Two M12 screws clamp a top jaw to a toothed slide; this nut sits in the slide and takes both. It also keeps the top jaw in line sideways.

Heights are from the underside of the slide's lips:
- T-slot below the lips: 22 mm wide, 8 mm high, R1.5 roots, about 70 mm long, open at one end. The gap between the lips is 14 mm.
- Top jaw: key slot 14 mm wide, from 9.6 to 14.6 mm above.
- Screws: 25 mm apart, ending 4.4 mm below. Each is tightened to about 100 N·m, roughly 42 kN.
- The nut must slide freely by hand when the screws are loose, in coolant and fine chips.
- 7,200 a year.

Two screws pull with about 83 kN on narrow shoulders. The head is 19 mm wide, so it bears on the flats and stays off the slot's R1.5 roots. Over 46 mm of length that gives 83,000 / (2 × 2.5 × 46) ≈ 360 MPa, which calls for hardened and tempered 42CrMo4.

The head is 7.5 mm high, leaving 0.5 mm under it for sliding. The upper part is 13.96 mm wide and stands 13 mm above the shoulders. It enters the top jaw's slot by 3.4 mm as a key and stops 1.6 mm short of the roof, so the teeth seat first. The screws have about 17 mm of thread, more than their diameter.

One T section runs the full length, so flat bar is milled straight through, drilled and tapped. Only the key needs grinding. Blackening gives some protection from coolant.

The model, in OpenSCAD:

```openscad
// T-nut. Origin: the middle, on the shoulders that bear under the lips of the T-slot.

$fn = 96;

PLAY = 0.04;
EDGE = 0.5;
KEY_W = 14;
JAW_M = 12;
JAW_SCREW_GAP = 25;
TSLOT_W = 22;
TSLOT_R = 1.5;
TNUT_L = 46;
TNUT_W = TSLOT_W - 2 * TSLOT_R;
TNUT_H = 20.5;
TNUT_HEAD = 7.5;

eps = 0.01;

// The T across the nut, with its top and bottom corners chamfered.
module section() {
    head = TNUT_W / 2;
    neck = (KEY_W - PLAY) / 2;
    low = -TNUT_HEAD;
    high = TNUT_H - TNUT_HEAD;
    polygon([
        [-head + EDGE, low], [head - EDGE, low], [head, low + EDGE],
        [head, 0], [neck, 0],
        [neck, high - EDGE], [neck - EDGE, high],
        [-neck + EDGE, high], [-neck, high - EDGE],
        [-neck, 0], [-head, 0],
        [-head, low + EDGE]
    ]);
}

// The outline along the nut, with its four corners chamfered.
module outline() {
    end = TNUT_L / 2;
    low = -TNUT_HEAD;
    high = TNUT_H - TNUT_HEAD;
    polygon([
        [-end + EDGE, low], [end - EDGE, low],
        [end, low + EDGE], [end, high - EDGE],
        [end - EDGE, high], [-end + EDGE, high],
        [-end, high - EDGE], [-end, low + EDGE]
    ]);
}

difference() {
    intersection() {
        rotate([90, 0, 90])
            linear_extrude(TNUT_L + 2 * eps, center = true)
                section();
        rotate([90, 0, 0])
            linear_extrude(TNUT_W + 2 * eps, center = true)
                outline();
    }
    for (x = [-JAW_SCREW_GAP / 2, JAW_SCREW_GAP / 2])
        translate([x, 0, -TNUT_HEAD - eps])
            cylinder(r = JAW_M / 2, h = TNUT_H + 2 * eps);
}
```
